Three toy gears turn on the back of a wooden cube, each on its own fixed pin. Design the pin.

Take the wall's outer face as datum. Outward from it come a 2 mm washer and a 9 mm gear, both with 10.5 mm bores; the gear needs about 1 mm of end play. Inward, the pin passes an 8 mm hole through 15 mm of plywood. It ends in a wooden cap on the inner face, whose 8 mm socket is 6 mm deep.

Toddlers will pull the gear off if they can: 90 N straight out, or 90 N sideways on the outermost end. The end play must come out right without measuring at assembly. No sharp edges outside. 60,000 a year.

A shoulder sets the end play by itself. The journal is 10 mm across and 12 mm long, its shoulder stops on the wall, and 11 mm of washer and gear leave 1 mm free. Below it a 7.9 mm spigot, 20.5 mm long, is glued through wall and cap. It ends 0.5 mm short of the socket's floor, so the shoulder always seats first.

The head is 20 mm across and 5 mm thick, well over the gear's bore, with its outer edge rounded 2 mm. Sideways, 90 N at 17 mm from the wall bends the spigot to 1530 / 48 = 32 MPa, where beech breaks at about 105 MPa. Straight out, the glue in wall and cap shares the 90 N, and the cap bears on the wall behind it.

All the steps are round and in line, so it is turned from beech in one piece and tumbled.

The model, in OpenSCAD:

```openscad
// Axle. z = 0 is the head's underside, and +z points away from the wall, whose outer face lies on z = -12.

$fn = 96;

END_T = 15;
LEAD_IN = 0.5;
GLUE = 0.1;
// the head's thickness, and the rounding of its outer and inner edges
HEAD_T = 5;
HEAD_R = 2;
HEAD_RIM = 0.5;
GEAR_T = 9;
GEAR_PLAY = 1;
WASHER_T = 2;
CAP_SOCKET = 6;
AXLE_HEAD = 20;
AXLE_HOLE = 8;
JOURNAL_D = 10;
JOURNAL_L = WASHER_T + GEAR_T + GEAR_PLAY;  // its shoulder seats on the panel and sets the gear's end play
SPIGOT_D = AXLE_HOLE - GLUE;
SPIGOT_L = END_T + CAP_SOCKET - LEAD_IN;

// The head stands on z = 0 and the shank points down; a step is its diameter and its reach from the head.
module headed_pin(head, steps) {
    tip = steps[len(steps) - 1];

    rotate_extrude()
        difference() {
            union() {
                hull() {
                    square([head / 2 - HEAD_R, HEAD_T]);
                    translate([head / 2 - HEAD_R, HEAD_T - HEAD_R]) circle(HEAD_R);
                    translate([head / 2 - HEAD_RIM, HEAD_RIM]) circle(HEAD_RIM);
                }
                for (step = steps)
                    translate([0, -step[1]]) square([step[0] / 2, step[1] + HEAD_T / 2]);
            }
            // lead-in chamfer around the tip
            translate([tip[0] / 2, -tip[1]])
                rotate(45) square(LEAD_IN * sqrt(2), center = true);
        }
}

headed_pin(AXLE_HEAD, [[JOURNAL_D, JOURNAL_L], [SPIGOT_D, JOURNAL_L + SPIGOT_L]]);
```
